An upright shaft carries the drive from a robot cleaner's gearbox down to its wheel axle, and up to a brush gear. Heights are from the axle's axis. A bevel pinion, bore 2.34 mm, fills 5 to 10 mm and must stop with its top at 10. A sleeve with a 3.2 mm bore starts at 10.8. The gearbox floor has a 3.4 mm hole and ends at 25.1; the shaft must be able to stand on it during assembly. The output gear, bore 2.94 mm, sits from 29 to 33.3, and the cover's 3.2 mm bearing runs from 33.5 to 36.5. The brush gear, bore 2.34 mm, sits from 37 to 43.2. Between 25.3 and 28.3 another gear's teeth pass 2.65 mm from the shaft's axis. The pinion takes 20 mN m at 218 rpm, or 60 mN m at motor stall. We need 200,000 a year.

Three gears have to stop at exact heights, so the shaft carries its own stops. It is 38 mm long, with a body 3 mm thick. Both ends are reduced to 2.4 mm: the shoulder at 10 mm stops the pinion, and the one at 37 mm the brush gear.

A 4.2 mm collar from 25.3 to 29 mm stops the output gear on its upper face. Its lower face rests on the gearbox floor during assembly, with 0.2 mm clearance in use. At 2.1 mm radius it passes the neighbouring teeth with 0.55 mm to spare.

At stall the lower end sees 16 x 60 / (π x 2.4³) = 22 MPa in shear, which is low for steel.

Cold heading suits 200,000 a year: turning from 4.2 mm bar would cut away about half the metal. The press seats are knurled afterwards; the nominal shape leaves the knurls out.

CAD program (CadQuery, mm):

```python
"""Drive shaft. z = 0 is its lower end, 5.2 mm above the axle's axis.

The constants that end in _Z are heights above the ground, which lies 14 mm below the axle's axis.
"""

import cadquery as cq

SHAFT_D = 3
SHAFT_Z = 19.2
SHAFT_L = 38
END_D = 2.4
COLLAR_D = 4.2
LEAD_IN = 0.3
BEVEL_HUB_Z = 24
COMPOUND_Z, OUTPUT_Z, BRUSH_GEAR_Z = 39.3, 43, 51


def rod_profile(length, shoulders, collar):
    """A rod with a collar, and both ends reduced beyond their shoulders."""
    end, r, wide = END_D / 2, SHAFT_D / 2, COLLAR_D / 2
    return [(0, 0), (end - LEAD_IN, 0), (end, LEAD_IN), (end, shoulders[0]), (r, shoulders[0]), (r, collar[0]), (wide, collar[0]), (wide, collar[1]), (r, collar[1]),
            (r, shoulders[1]), (end, shoulders[1]), (end, length - LEAD_IN), (end - LEAD_IN, length), (0, length)]


def shaft_profile():
    return rod_profile(SHAFT_L, (BEVEL_HUB_Z - SHAFT_Z, BRUSH_GEAR_Z - SHAFT_Z), (COMPOUND_Z - SHAFT_Z, OUTPUT_Z - SHAFT_Z))


profile = shaft_profile()

result = cq.Workplane("XZ").polyline(profile).close().revolve(360, (0, 0), (0, 1))
```
